In a hollow robot joint, something must carry the output's angle back to an encoder behind the motor, and shield the cables from the spinning rotor shaft. Two joints per arm use it: 120 a year.

Datum: rear face of the output flange, z forward.

- Output flange: bore 30.04, from z 0 to 15.
- Torque sensor, or at one of the joints an extension piece before it: bore 30.06, starting at z 15. It has to be centred on this part, over at most 6.5 mm.
- Rotor shaft: bore 33, from z -2 to -119, turning at up to 2,700 rpm. No contact allowed.
- Tail bearing: 30 x 37 x 4, from z -119 to -123.
- Encoder ring: bore 30.02, from z -123 to -127.
- Cables inside: two wires of 4.6, one cable of 4 and one lead of 1.6 mm. They twist by up to a turn each way.

It carries no drive torque. Adhesive holds it in the flange, and holds the bearing's inner ring and the encoder ring on it.

With no drive torque to carry, this part is about staying round and concentric. I take drawn 6061-T6 tube, 32 outside and 24 inside, and turn a seat on each end. The total length is 148.

The 32 body leaves 0.5 mm all round in the rotor shaft. The tail bearing keeps that gap: a tube held only at its front would hang free for nearly 130 mm.

The front seat is 30 across and 21 long. It fills the flange's 15 and stands 6 proud to centre the sensor. A shoulder stops it against the flange's rear face, so the encoder's position along the axis is set without measuring. The tail is 29.98 across and 8 long, half for the bearing and half for the encoder ring, again against a shoulder. The wall is 3 mm at the seats. The 24 bore leaves the cables plenty of room to twist. Its edges are rounded to a radius of 1 mm at both ends, since the twisting cables would chafe through on sharp ones.

CAD program (build123d, mm):

```python
"""Large output tube. Here z = 0 lies 3 in front of the output flange's rear face."""

from functools import cache
from types import SimpleNamespace as Sizes
from build123d import *

HERE = Location()


def turned(profile, at=HERE):
    """A body of revolution about z from corners (radius, z)."""
    with BuildPart() as part:
        with BuildSketch(Plane.XZ):
            with BuildLine():
                Polyline(profile, close=True)
            make_face()
        revolve(axis=Axis.Z)
    return part.part.solid().moved(at)


def eased(profile):
    """The corners of a profile, with those that have a third number chamfered by it."""
    out = []
    for k, corner in enumerate(profile):
        here = Vector(*corner[:2])
        for other in (profile[k - 1], profile[(k + 1) % len(profile)]) if len(corner) > 2 else ():
            point = here + (Vector(*other[:2]) - here).normalized() * corner[2]
            out.append((point.X, point.Y))
        out += [corner] * (len(corner) == 2)
    return out


GROOVE_ROOM = 0.1


def retainer(sold_as, seat, groove, wall, t):
    """A retaining ring for a shaft or a bore of the seat's diameter, and its groove's diameter."""
    return Sizes(sold_as=sold_as, seat=seat, groove=groove, wall=wall, t=t, inside=groove > seat, width=t + GROOVE_ROOM)


PILOT = 3
BEARING_L = 7
PLATE_T = 10
PLATE_SPIGOT = 2
BOARD_T = 1.6
BOARD_GAP = 8
CODE_L = 8
SEAM_GAP = 1
TUBE_PILOT = 6
WIDE_BOARD = Sizes(d=99, bore=24, pcd=90, notch=36, inner_track=36, outer_track=52, plugs=34, torque_plug=(-15, 36), amps=47)
SLIM_BOARD = Sizes(d=72, bore=12, pcd=64, notch=23, inner_track=20, outer_track=34, plugs=27, torque_plug=(-24.5, 11.5), amps=11)


def joint_size(**given):
    """A joint's given sizes, and the places that follow from them."""
    j = Sizes(**given)
    j.case_z = -j.gear_l - j.case_t  # the motor case's flange rests here
    j.seat_depth = j.flange_t - j.case_z
    j.shaft_ring = retainer(f"snap ring SW {j.journal} for a shaft", j.journal, j.grooves[0], j.ring_wall, j.ring_t)
    j.bore_ring = retainer(f"snap ring SB {j.bearing_d} for a bore", j.bearing_d, j.grooves[1], j.ring_wall, j.ring_t)
    j.floor_z = j.case_z - 1  # of the stator's cup
    j.front_z = j.floor_z + 2 * j.ring_t  # rear face of the front bearing
    j.bearing_grip = 0.022 if j.bearing_d > 40 else 0.014  # the case's press on its outer ring
    j.lip_t = j.ring_t + 0.4
    j.nose_z = j.front_z + BEARING_L + j.lip_t + j.seal_l
    j.stator_z = j.case_z - 2
    j.plate_z = j.stator_z - j.stator_l - PLATE_SPIGOT - 1
    j.rear_z = j.plate_z + PLATE_SPIGOT - 1  # front face of the rear bearing
    j.brake_z = j.plate_z - PLATE_T
    j.code_z = j.brake_z - j.brake_l
    j.reader_z = j.brake_z - j.spacer
    j.drive_z = j.reader_z - BOARD_T - BOARD_GAP
    j.case_pcd = (j.stator_d + j.case_d) / 2
    j.sensor_z = j.flange_t + SEAM_GAP
    j.rim_z, j.rim_l = 2 * j.rim_m, 3 * j.rim_m + 1  # the radial screws stand two diameters from the link's edge, in a rim that is longer than the spokes are thick
    j.dowel_d, j.dowel_l, j.dowel_pcd = j.dowel
    j.tail_bearing, j.tail_d, j.tail_seat = j.tail
    j.tie_sunk = j.gear_l - j.gear_step + j.case_t - 1 - j.tie_screw
    return j


LARGE = joint_size(name="Large", size=40, ratio=160, gear_d=170, gear_l=44, gear_step=7, gear_pcd=158, gear_m=6, gear_n=12, gear_screw=55, slip=0.08, ledge_d=142,
                   out_d=136, out_bore=108, out_pcd=122, out_n=12, out_screw=16, flange_t=11, wave_l=20, case_t=8, case_d=129, nose_d=62,
                   stator_d=115, stator_bore=76, stator_l=36, journal=40, bearing_d=52, seal_l=7, tube_d=30, tube_wall=3, tube_body=32, tail=("6706", 30, 37), tie_screw=40,
                   brake_d=78, brake_pcd=70, brake_l=19, spacer=30, lead_r=43, lead_d=7, board=WIDE_BOARD,
                   grooves=(39, 53.3), ring_wall=2.3, ring_t=1.5, band=21, sensor_d=174, sensor_t=16, rim=15, rim_m=6, rim_n=16, hub_d=80, hub_pcd=52, hub_m=8, hub_screw=30, spoke=20, slit=6, beam=20, window_r=3.5,
                   dowel=(6, 16, 60), grip=0.05, motor_nm=3.9, nm_per_amp=0.15, brake_nm=5, rated=468, peak=841, gear_g=(2500, 2100, 600), motor_g=(1000, 420), brake_g=(520, 70), bearing="6808")
MEDIUM = joint_size(name="Medium", size=32, ratio=160, gear_d=142, gear_l=38, gear_step=6, gear_pcd=132, gear_m=5, gear_n=12, gear_screw=50, slip=0.07, ledge_d=117,
                    out_d=112, out_bore=88, out_pcd=100, out_n=12, out_screw=16, flange_t=10, wave_l=16, case_t=7, case_d=99, nose_d=56,
                    stator_d=85, stator_bore=55, stator_l=36, journal=35, bearing_d=47, seal_l=7, tube_d=25, tube_wall=2.5, tube_body=28, tail=("6705", 25, 32), tie_screw=35,
                    brake_d=70, brake_pcd=62, brake_l=19, spacer=30, lead_r=38.5, lead_d=6, board=WIDE_BOARD,
                    grooves=(33.9, 48.2), ring_wall=2.3, ring_t=1.5, band=21, sensor_d=137, sensor_t=14, rim=12, rim_m=6, rim_n=8, hub_d=66, hub_pcd=44, hub_m=6, hub_screw=25, spoke=16, slit=5, beam=16, window_r=2.5,
                    dowel=(5, 12, 50), grip=0.045, motor_nm=2.3, nm_per_amp=0.15, brake_nm=3, rated=276, peak=484, gear_g=(1400, 1150, 330), motor_g=(560, 200), brake_g=(400, 55), bearing="6807")
SMALL = joint_size(name="Small", size=20, ratio=100, gear_d=90, gear_l=25, gear_step=4, gear_pcd=84, gear_m=3, gear_n=12, gear_screw=35, slip=0.05, ledge_d=77,
                   out_d=70, out_bore=54, out_pcd=62, out_n=8, out_screw=10, flange_t=7, wave_l=10, case_t=6, case_d=74, nose_d=40,
                   stator_d=60, stator_bore=34, stator_l=34, journal=20, bearing_d=32, seal_l=5, tube_d=13, tube_wall=1.5, tube_body=14, tail=("6701", 12, 18), tie_screw=20,
                   brake_d=48, brake_pcd=41, brake_l=14, spacer=25, lead_r=26.5, lead_d=4.5, board=SLIM_BOARD,
                   grooves=(19.2, 33), ring_wall=1.8, ring_t=1.2, band=17, sensor_d=89, sensor_t=10, rim=9, rim_m=4, rim_n=8, hub_d=42, hub_pcd=28, hub_m=4, hub_screw=20, spoke=11, slit=4, beam=10, window_r=2,
                   dowel=(3, 10, 32), grip=0.035, motor_nm=0.9, nm_per_amp=0.14, brake_nm=1.2, rated=64, peak=107, gear_g=(400, 310, 85), motor_g=(330, 95), brake_g=(130, 20), bearing="6804")
JOINT_SIZES = (LARGE, MEDIUM, SMALL)


def output_tube_profile(j):
    """Front seat with a shoulder under the output flange; tail for the bearing and the code ring."""
    bore, body, seat, tail, front, end = j.tube_d / 2 - j.tube_wall, j.tube_body / 2, j.tube_d / 2, j.tail_d / 2 - 0.01, j.sensor_z + TUBE_PILOT, j.code_z - CODE_L
    return [(bore, front), (seat, front, 0.3), (seat, -PILOT), (body, -PILOT), (body, j.code_z), (tail, j.code_z), (tail, end, 0.3), (bore, end)]


@cache
def make_output_tube(size):
    """Carries the harness, and the output's angle back to the code ring; its front end is the sensor's pilot."""
    with BuildPart() as part:
        add(turned(eased(output_tube_profile(BY_NAME[size]))))
        fillet(part.edges().filter_by(GeomType.CIRCLE).sort_by(SortBy.RADIUS)[:2], BY_NAME[size].tube_wall / 3)  # both ends of the bore, where the cables twist
    return part.part


BY_NAME = {j.name: j for j in JOINT_SIZES}

result = make_output_tube('Large')
```
